The side stay of a back-support exoskeleton telescopes to suit the wearer's torso, and hinges sideways at its foot. This part is the outer member. Heights are from the hinge pin's axis.

- A rod of 10 x 18 mm (18 fore and aft) slides in it. The rod's foot stands 10 to 90 mm up, in six positions 16 mm apart.
- A sprung button, 6 mm wide, sits 7 mm above the rod's foot and springs rearward to 4 mm beyond the sliding face. Its last 2 mm are a cone. A fingertip must release it.
- An M3 screw, 109 mm up in front, runs in the rod's groove as end stop.
- The hinge pin is 6 mm and runs fore and aft, through a link eye 18 mm long over its bushes.
- The link swings 15° each way and stops against faces 8.5 mm up.
- Fore-and-aft bending is 13 N m at the pin.
- Sweat and dust; 1,600 a year.

A constant rectangular bore suits an extrusion, so the part is sawn from a 6061 profile of 15 x 26.4 mm and only its details are milled. The bore is 10.4 x 18.4 mm, which leaves 0.4 mm of play.

The front and rear walls are 4 mm, because they run on below as the hinge's clevis; the side walls end 8.5 mm above the pin and stop the swing. The bending reaches the two ears as a couple: 13 N m / 22.4 mm = 580 N each. Across the pin hole an ear has 9 x 4 mm, so it sees 16 MPa.

The six holes are 6.1 mm. A flat 2.2 mm deep across the rear wall leaves 1.8 mm there, less than the button's 2 mm cone. Pressed level with the flat, the button has only its cone in the hole, and sliding the rod pushes it in.

The sleeve reaches 115 mm up, so 25 mm of rod stays inside at the longest setting. It is anodised, with the close fits masked.

The part in CadQuery (millimetres):

```python
"""Sleeve."""

import cadquery as cq

LENGTH_STEP = 16
LENGTH_HOLES = 6
LEAD_IN = 0.5  # the chamfer on bores, seats and the ends that enter them
ROD_T = 10
ROD_W = 18
SLEEVE_T, SLEEVE_WALL, SLEEVE_R, SLEEVE_L, SLEEVE_PLAY = 15, 4, 2, 115, 0.4
CLEVIS_DEPTH, CLEVIS_R = 8.5, 1.6  # the side walls end this far above the hinge pin
ROD_CLEAR = 10  # hinge pin to the rod's end at the shortest setting
STOP_SCREW_AT = 6  # below the sleeve's mouth
BUTTON_AT = 7
LOCK_HOLE, FINGER_ROOM, FINGER_DEPTH = 6.1, 7, 2.2  # the button stands proud of a flat on the sleeve; pressed level with it, its cone takes it in
HINGE_D = 6
SLEEVE_W = ROD_W + SLEEVE_PLAY + 2 * SLEEVE_WALL
LENGTH_TRAVEL = LENGTH_STEP * (LENGTH_HOLES - 1)


def rounded_bar(plane, width, height, length, radius):
    """A bar along the plane's normal, its long edges rounded."""
    return plane.rect(width, height).extrude(length).edges("|Z").fillet(radius)


LOCK_HOLES = [ROD_CLEAR + BUTTON_AT + LENGTH_STEP * k for k in range(LENGTH_HOLES)]  # above the hinge pin

base = cq.Workplane("XY", origin=(0, 0, -SLEEVE_T / 2))
bore = rounded_bar(base, ROD_T + SLEEVE_PLAY, ROD_W + SLEEVE_PLAY, SLEEVE_L + SLEEVE_T / 2, 1)
part = rounded_bar(base, SLEEVE_T, SLEEVE_W, SLEEVE_L + SLEEVE_T / 2, SLEEVE_R).cut(bore)

# the front and rear walls run on as the side hinge's clevis
clevis = (
    cq.Workplane("YZ", origin=(0, 0, CLEVIS_DEPTH - 12))
    .rect(ROD_W + SLEEVE_PLAY, 24)
    .extrude(SLEEVE_T, both=True)
    .edges("|X")
    .fillet(CLEVIS_R)
)
round_end = (
    cq.Workplane("XZ", origin=(0, 0, -SLEEVE_T / 2))
    .rect(2 * SLEEVE_T, SLEEVE_T)
    .extrude(SLEEVE_W, both=True)
    .cut(cq.Workplane("XZ").circle(SLEEVE_T / 2).extrude(SLEEVE_W, both=True))
)
hinge = cq.Workplane("XZ").circle(HINGE_D / 2).extrude(SLEEVE_W, both=True)
part = part.cut(clevis).cut(round_end).cut(hinge)

part = (
    part.copyWorkplane(cq.Workplane("XZ", origin=(0, -SLEEVE_W / 2, 0)))
    .pushPoints([(0, SLEEVE_L - STOP_SCREW_AT)])
    .hole(3, 6)
)
part = (
    part.edges("%CIRCLE")
    .filter(lambda e: abs(2 * e.radius() - HINGE_D) < 1e-4 and abs(e.Center().y) > SLEEVE_W / 2 - 0.01)
    .chamfer(LEAD_IN)
)
part = part.edges(
    cq.selectors.BoxSelector(
        (-ROD_T / 2 - 1, -ROD_W / 2 - 1, SLEEVE_L - 0.1),
        (ROD_T / 2 + 1, ROD_W / 2 + 1, SLEEVE_L + 0.1),
        boundingbox=True,
    )
).chamfer(LEAD_IN)

# the length is set on the rear wall
finger_flat = (
    cq.Workplane("XZ", origin=(0, SLEEVE_W / 2, LOCK_HOLES[0] + LENGTH_TRAVEL / 2))
    .rect(SLEEVE_T + 12, LENGTH_TRAVEL + 2 * FINGER_ROOM)
    .extrude(FINGER_DEPTH)
)
part = (
    part.cut(finger_flat)
    .copyWorkplane(cq.Workplane("ZX", origin=(0, SLEEVE_W / 2 - FINGER_DEPTH, 0)))
    .pushPoints([(z, 0) for z in LOCK_HOLES])
    .cskHole(LOCK_HOLE, LOCK_HOLE + 2 * LEAD_IN, 90, SLEEVE_WALL)
)

result = part
```
